This wall carries a robot's sprung drive unit. One design must serve left and right, turned half round; 600 a year. Datum: the wheel's axle at ride height, x along the robot, y up, z outboard from the rail's seat.

- Rail: 42 wide, 110 long, centred at y = 92; M4 screws at x = ±11.5, y = 52, 92 and 132.
- Frame uprights touch both ends at x = ±112, with M5 screws at z = 16, y = 40 and 162. At the front a door adds M5 screws at y = 68 and 134.
- A 56 mm gearbox on the axle passes below the rail and moves from 14 down to 4 up.
- M6 screws from inboard hold two stops at x = ±39, y = 100, and two spring posts at x = ±74, y = 26.
- Four M4 spacers stand at x = ±98, y = 60 and 100.

The battery's side is at z = -8. Keep above y = 10 and below y = 190. Worst load: 700 N upward at the wheel, 68 mm outboard.

The wheel's 700 N at 68 mm tries to peel the rail off with 48 N m. Between the outer rows of rail screws, 80 mm apart, that is 600 N a row, or 300 N a screw. M4 threads cut straight into 3 mm steel take this, and no nuts are needed on the battery's side.

The wall is laser-cut S235 folded to a channel, 224 mm long between the uprights. Its flanges turn outboard, since only 5 mm remain between web and battery, and stiffen the web. Clinch nuts in them take the M5 screws. Both flanges have all four holes, so the wall can be turned round for the other side.

A notch 66 mm wide and 21 mm high lets the gearbox rise. At full bump 3 mm remain above it, and the rail starts 2 mm higher. Powder coat protects the wall, but the rail's seat is masked so that the rail lies on bare, flat steel.

The model, in FreeCAD:

```python
"""Side wall. Drawn about the axle; z = 0 is the face that carries the rail."""

import FreeCAD as App
import Part
from FreeCAD import Vector


def grid(x, y):
    return [(-x, y), (x, y), (-x, -y), (x, -y)]


def shifted(points, at):
    return [(x + at[0], y + at[1]) for x, y in points]


CLEAR = {3: 3.4, 4: 4.5, 5: 5.5, 6: 6.6, 8: 9}  # clearance holes, ISO 273 medium
CLINCH = {4: 5.4, 5: 6.4}  # holes for self-clinching nuts
SHEET, BEND_R = 3, 3  # bent metal
FLANGE = 28
FLANGE_HOLE = 19
BAY_X = 115  # outer face of the bulkheads
WALL_Z = 114
WALL_H = 161
WALL_SCREW_Z = (140, 262)
WALL_NOTCH = (66, 21)
DOOR_SCREW_Z = (168, 234)
CARRIER_POSTS = shifted(grid(98, 20), (0, 80))
WHEEL_D = 200
AXLE_Z = WHEEL_D / 2
RAIL_Z = 192
RAIL_HOLES = [(x, y) for x in (11.5, -11.5) for y in (-40, 0, 40)]
MOTOR_PLATE_W = 104
LIMIT_X = 39
LIMIT_H = 100
GROOVE_AT = 22
SPRING_POST_H = (26, 144)
SPRING_X = MOTOR_PLATE_W / 2 + GROOVE_AT


def trough(half_width, bottom, radius, over=0):
    """A block as long as the wall, with its two long bottom edges rounded."""
    block = Part.makeBox(2 * half_width, WALL_H + 2 * over, FLANGE - SHEET - bottom + over,
                         Vector(-half_width, low - over, bottom))
    edges = [e for e in block.Edges
             if abs(e.CenterOfMass.z - bottom) < 0.01 and e.BoundBox.YLength > WALL_H - 1]
    return block.makeFillet(radius, edges)


def drills(d, places, way=Vector(0, 0, 1), depth=2 * SHEET + 2):
    """Holes through a sheet that lies within half the depth of each place."""
    return [Part.makeCylinder(d / 2, depth, p - way * (depth / 2), way) for p in places]


def spots(points, z=0):
    return [Vector(x, y, z) for x, y in points]


RAIL_SCREWS = shifted(RAIL_HOLES, (0, RAIL_Z - AXLE_Z))
LIMITS = [(s * LIMIT_X, LIMIT_H) for s in (1, -1)]
LOWER_POSTS = [(s * SPRING_X, SPRING_POST_H[0]) for s in (1, -1)]

x, low = BAY_X - SHEET * 1.5, WALL_Z - AXLE_Z
wall = trough(x + SHEET / 2, -SHEET, BEND_R + SHEET).cut(trough(x - SHEET / 2, 0, BEND_R, over=1))

# the gear motor rises into this notch
notch = Part.makeBox(WALL_NOTCH[0], 2 * WALL_NOTCH[1], SHEET + 2,
                     Vector(-WALL_NOTCH[0] / 2, low - WALL_NOTCH[1], -SHEET - 1))
notch = notch.makeFillet(10, [e for e in notch.Edges if e.BoundBox.ZLength > SHEET])

holes = drills(4, spots(RAIL_SCREWS + CARRIER_POSTS)) + drills(CLEAR[6], spots(LIMITS + LOWER_POSTS))
flange_spots = [(s * x, z - AXLE_Z) for s in (1, -1) for z in WALL_SCREW_Z + DOOR_SCREW_Z]
holes += drills(CLINCH[5], spots(flange_spots, FLANGE_HOLE - SHEET), Vector(1, 0, 0))

result = wall.cut([notch] + holes)
Part.show(result)
```
